- Takes the drive from a servo's motor and passes it to a small steel pinion on the same axis.
- Driven by: a brass pinion, 10 teeth, module 0.3, 20°, shift +0.35, 9.0 mm away. Ratio wanted: 5:1. Force at stall 7.7 N.
- Drives: a 12-tooth pinion, module 0.3, shift +0.4. Its lowest 1.0 mm has the tips turned down to Ø3.80, the last 0.3 mm tapering in by 0.15 on the radius. The wheel goes on from below, up to the shoulder, and must pass on 57 mN m.
- Room, from the deck's face: the next wheel starts at 1.5 mm. The pinion's lower end is at 0.2 mm. Fixed parts beside the wheel leave Ø15.9 free.
- Up to 4,800 rpm with frequent reversals, so low inertia counts. Greased.
- 3,000 a year.

Five to one on a 9.0 mm centre distance means 50 teeth of module 0.3, shifted by -0.35 to suit the pinion. The tips come to 15.4 mm, inside the free 15.9 mm.

The load is small. Over a 1.0 mm face the root sees about 7.7 / (1.0 x 0.3 x 0.27) = 95 MPa, so 7075-T6 is strong enough and has a third of steel's inertia. It is turned, broached and hobbed, with no hardening.

The hole is a star that matches the pinion's shortened teeth. It grips their tips 0.02 mm tight, which centres the wheel, and keys between them with 0.03 mm of play, so the torque doesn't hang on friction in a 1 mm disc. The upper face is countersunk at 120°: together with the pinion's taper, this lets the teeth find their gaps before the press begins.

CAD program (CadQuery, mm):

```python
"""First wheel. Heights count from its underside, 0.2 mm above the deck's face."""

import math
import cadquery as cq


class Teeth:
    """An involute gear's data. backlash is what its teeth are thinned by."""

    def __init__(self, count, module, shift, backlash=0.02, angle=20):
        self.count = count
        self.module = module
        self.shift = shift
        self.backlash = backlash
        self.angle = angle

    @property
    def pitch_d(self):
        return self.module * self.count

    @property
    def tip_d(self):
        return self.pitch_d + 2 * self.module * (1 + self.shift)

    @property
    def root_d(self):
        return self.pitch_d - 2 * self.module * (1.25 - self.shift)


WHEEL_1 = Teeth(50, 0.3, -0.35)
PINION_1 = Teeth(12, 0.3, 0.4)
ROOT_ROUND = 0.3  # height of the rounded root, in modules
FACE_1 = 1
STUB_1 = 3.8
STUB_PRESS, KEY_PLAY = 0.02, 0.03
STAR_MOUTH = 0.1
STAR_SINK = 120


def polar(radius, angle):
    return radius * math.cos(math.radians(angle)), radius * math.sin(math.radians(angle))


def toothed(z, teeth, outside=None, play=0):
    """Involute teeth, one of them on +x. outside cuts their tips down, play grows flanks and roots."""
    angle = math.radians(teeth.angle)
    base, root, tip = teeth.pitch_d / 2 * math.cos(angle), teeth.root_d / 2 + play, (outside or teeth.tip_d) / 2
    thickness = teeth.module * (math.pi / 2 + 2 * teeth.shift * math.tan(angle)) - teeth.backlash + 2 * play
    involute = lambda a: math.tan(a) - a
    half = lambda r: math.degrees(thickness / teeth.pitch_d + involute(angle) - involute(math.acos(min(base / r, 1))))
    foot, pitch = root + ROOT_ROUND * teeth.module, 360 / teeth.count
    start = max(base, foot)
    middle = start + 0.4 * (tip - start)
    profile = cq.Workplane("XY", origin=(0, 0, z)).moveTo(*polar(foot, -half(start)))
    for k in range(teeth.count):
        at = k * pitch
        if start > foot:
            profile = profile.lineTo(*polar(start, at - half(start)))
        profile = (
            profile
            .threePointArc(polar(middle, at - half(middle)), polar(tip, at - half(tip)))
            .threePointArc(polar(tip, at), polar(tip, at + half(tip)))
            .threePointArc(polar(middle, at + half(middle)), polar(start, at + half(start)))
        )
        if start > foot:
            profile = profile.lineTo(*polar(foot, at + half(start)))
        profile = profile.threePointArc(polar(root, at + pitch / 2), polar(foot, at + pitch - half(start)))
    return profile.close()


def star(z, teeth, stub):
    """A wheel's broached hole: it grips the tips of its pinion's stub teeth, and keys between them."""
    return toothed(z, teeth, stub - STUB_PRESS, KEY_PLAY)


def turned(points):
    """The half section through (radius, height) points, revolved about z."""
    return cq.Workplane("XZ").polyline(points).close().revolve(360, (0, 0, 0), (0, 1, 0))


def star_mouth(z, stub, way):
    """The countersink that bevels the ends of a star's keys."""
    radius = stub / 2 + STAR_MOUTH
    return turned([(0, z), (radius, z), (0, z + way * radius / math.tan(math.radians(STAR_SINK / 2)))])


wheel = (
    toothed(0, WHEEL_1).extrude(FACE_1)
    .cut(star(0, PINION_1, STUB_1).extrude(FACE_1))
    .cut(star_mouth(FACE_1, STUB_1, -1))
)

result = wheel
```
